- Carries a motor's turn across a gantry, so that belts on both sides pull together.
- Distances are from the bottom of the coupling's bore.
- Rigid coupling: bore 8, 10 deep, set screws at 5.5.
- Self-aligning bearing: bore 8, from 472 to 484, set screws at 474.
- Belt pulley: bore 8, from 492 to 508, set screws at 495.5; pitch radius 6.37, belt centre at 503.5.
- Each hub has two M3 set screws, a quarter turn apart.
- A wall stands at 517.
- Torque up to 0.65 N m, reversing; the belt pulls sideways with up to 100 N. The far belt may lag by 0.1 mm.
- Dry indoor air; 150 a year.

All three bores are 8 mm, so I start from ground h6 bar, which slides into them without further turning. Stainless 303 needs no plating that would spoil the fit. Saw it to 508 mm and mill two flats; nothing else is needed.

Twist decides whether 8 mm is enough. Over the 490 mm between set screws, 650 N mm turns it 650 × 490 / (77,000 × 402) = 0.010 rad, or 0.07 mm at the belt. That is inside the 0.1 mm.

The belt pulls 25.5 mm outside the bearing's middle. Taking the flatted section as a 7.5 mm round, 100 N gives about 60 MPa, which is low for this steel.

The flats are 0.5 mm deep: 10 mm long at the coupling, and 38 mm at the other end, which serves bearing and pulley together. One set screw of each hub lands on a flat, so the hub cannot turn on the shaft.

The model, in build123d:

```python
"""Cross shaft, along z. The bottom of the coupling's bore is at z = -202, so the shaft runs from 1 to 509 mm from it."""

from build123d import *

STANDING = (Align.CENTER, Align.CENTER, Align.MIN)
CUT = Mode.SUBTRACT
FLAT = 0.5


def pair(half, middle=0):
    return middle - half, middle + half


SHAFT_D = 8
SHAFT_X = (-201, 307)
SHAFT_FLATS = (10, 38)


def block(xs, ys, zs, mode=Mode.ADD):
    with Locations([tuple(sum(span) / 2 for span in (xs, ys, zs))]):
        Box(*(abs(b - a) for a, b in (xs, ys, zs)), mode=mode)


def rod(d, z0, z1, mode=Mode.ADD):
    with Locations((0, 0, z0)):
        Cylinder(d / 2, z1 - z0, align=STANDING, mode=mode)


def make_shaft(d, z0, z1, flats=()):
    with BuildPart() as shaft:
        rod(d, z0, z1)
        for span in flats:
            block((d / 2 - FLAT, d), pair(d), span, CUT)
    return shaft.part


result = make_shaft(SHAFT_D, *SHAFT_X, [pair(long, end) for long, end in zip(SHAFT_FLATS, SHAFT_X)])
```
